Two of these soften the end stops of a 16 mm air cylinder, one on each face of the piston; 20,000 a year. Datum: the piston face that the ring sits on.
- Hub on that face: a dovetail 1 mm high, 9.0 mm across at the root and 9.7 mm from 0.8 mm up. The ring must snap over it and stay on.
- Cover: a flat-floored recess, 13.4 mm wide. First contact must be 2.2 mm from the datum, and metal meets metal 0.7 mm later.
- Each stop takes 0.15 J while 10 bar still pushes with 201 N.
- After a stop the piston must start again from rest at 1.5 bar. At the rear the air arrives through the middle of the cover, inside the ring. Seal drag is put at 9 to 15 N.
- Greased air, -20 to +80 °C.

Over 0.6 mm of travel the air adds 201 × 0.0006 = 0.12 J to the 0.15 J, so the ring has to take 0.27 J at an average of 450 N. That calls for a hard elastomer: TPU at 95 Shore A, injection moulded. The travel and the peak force need a test, above all in the cold.

The ring is 2.2 mm thick and 12.2 mm across, which leaves 0.6 mm all round in the recess for it to bulge. Its crown is bevelled to 11.4 mm. The bore copies the hub's dovetail, so it snaps on without glue.

A plain ring would seal against the rear cover. Air would then reach only the 9.7 mm circle inside it, which gives 11 N at 1.5 bar and may not beat the drag. Four radial vents, 1.2 mm wide and 0.4 mm deep, let it reach the whole piston.

The model, in CadQuery:

```python
"""Cushion ring."""

import cadquery as cq

HUB_NECK_D = 9  # dovetail hub that keeps a cushion ring
HUB_LIP_D = 9.7
HUB_L = 1
HUB_LAND = 0.2
CUSHION_D = 12.2
CUSHION_CROWN_D = 11.4
CUSHION_T = 2.2
CUSHION_BREAK = 0.2
VENTS = 4  # let the air past a ring that rests on its cover
VENT_W = 1.2
VENT_DEPTH = 0.4


def turned(outline):
    """The solid of revolution about Z of an outline of (radius, z) points."""
    return cq.Workplane("XZ").polyline(outline).close().revolve(360, (0, 0, 0), (0, 1, 0))


r, crown, neck, lip = CUSHION_D / 2, CUSHION_CROWN_D / 2, HUB_NECK_D / 2, HUB_LIP_D / 2
ring = turned([(neck + 2 * CUSHION_BREAK, 0), (r, 0), (r, CUSHION_T - (r - crown)), (crown, CUSHION_T), (lip, CUSHION_T),
               (lip, HUB_L - HUB_LAND), (neck + (lip - neck) * CUSHION_BREAK / (HUB_L - HUB_LAND), CUSHION_BREAK)])
vents = (
    cq.Workplane("XY")
    .workplane(offset=CUSHION_T)
    .polarArray((r + neck) / 2, 0, 360, VENTS)
    .rect(r, VENT_W)
    .extrude(-VENT_DEPTH)
)

result = ring.cut(vents)
```
